The foot of an instrument module ties its mast to three webs and a hoop. The mast is an aluminium tube, 76 mm outside and 68 mm inside, and brings down 5 kN when the ship heaves. Beneath it is a plastic pad, 100 mm across, whose 59.4 mm spigot centres the foot on the mast's axis. From that axis, three upright webs, 8 mm thick and 120 degrees apart, run out to 392 mm; each has a tab 30 mm long and 8 mm deep at 220 mm. A hoop of 25 mm bar is bolted on top by M8 screws at 412 mm, in line with the webs, and loads the foot with about 150 N at each screw. All of it is flooded with seawater. Two a year are made.

The mast's load goes straight down through the plate into the pad, 5,000 N on the tube's 905 mm², or 5.5 MPa. The arms carry little, and the webs stiffen them to within 20 mm of the hoop's screws. So a flat plate is enough, and I cut it whole by laser from 10 mm aluminium, which welds to mast and webs.

The hub is 128 mm across, wider than mast and pad. Its 60 mm hole fits the pad's spigot, lets the mast flood, and stays inside the tube's bore, so the whole tube wall has metal under it.

The arms are 50 mm wide and end at 428 mm, just past the hoop's bar. Slots of 30.4 x 8.4 mm take the webs' tabs and set their angle without a jig. The tabs stop 2 mm short of the underside, which leaves room for a weld. The screw holes are 9 mm.

CAD program (CadQuery, mm):

```python
"""Lower spider."""

import cadquery as cq

CLEAR = {3: 3.4, 5: 5.5, 6: 6.6, 8: 9, 10: 11}
HOOP_R = 412
MAST_HOLE = 60
ARMS = (0, 120, 240)
SPIDER_T, SPIDER_W, SPIDER_END, SPIDER_HUB = 10, 50, 428, 64
WEB_T = 8
WEB_TAB_R = 220
WEB_TAB = 30


def spider(reach):
    """The flanges of three radial arms."""
    arm = (
        cq.Workplane("XY")
        .box(reach, SPIDER_W, SPIDER_T, centered=(False, True, False))
        .edges("|Z and >X")
        .fillet(12)
    )
    body = cq.Workplane("XY").circle(SPIDER_HUB).extrude(SPIDER_T)
    for angle in ARMS:
        body = body.union(arm.rotate((0, 0, 0), (0, 0, 1), angle))
    mast_hole = cq.Workplane("XY").circle(MAST_HOLE / 2).extrude(SPIDER_T)
    web_slots = (
        cq.Workplane("XY")
        .polarArray(WEB_TAB_R, 0, 360, len(ARMS))
        .rect(WEB_TAB + 0.4, WEB_T + 0.4)
        .extrude(SPIDER_T)
    )
    return body.cut(mast_hole).cut(web_slots)


result = (
    spider(SPIDER_END)
    .faces(">Z")
    .workplane(origin=(0, 0, SPIDER_T))
    .polarArray(HOOP_R, 0, 360, len(ARMS))
    .hole(CLEAR[8])
)
```
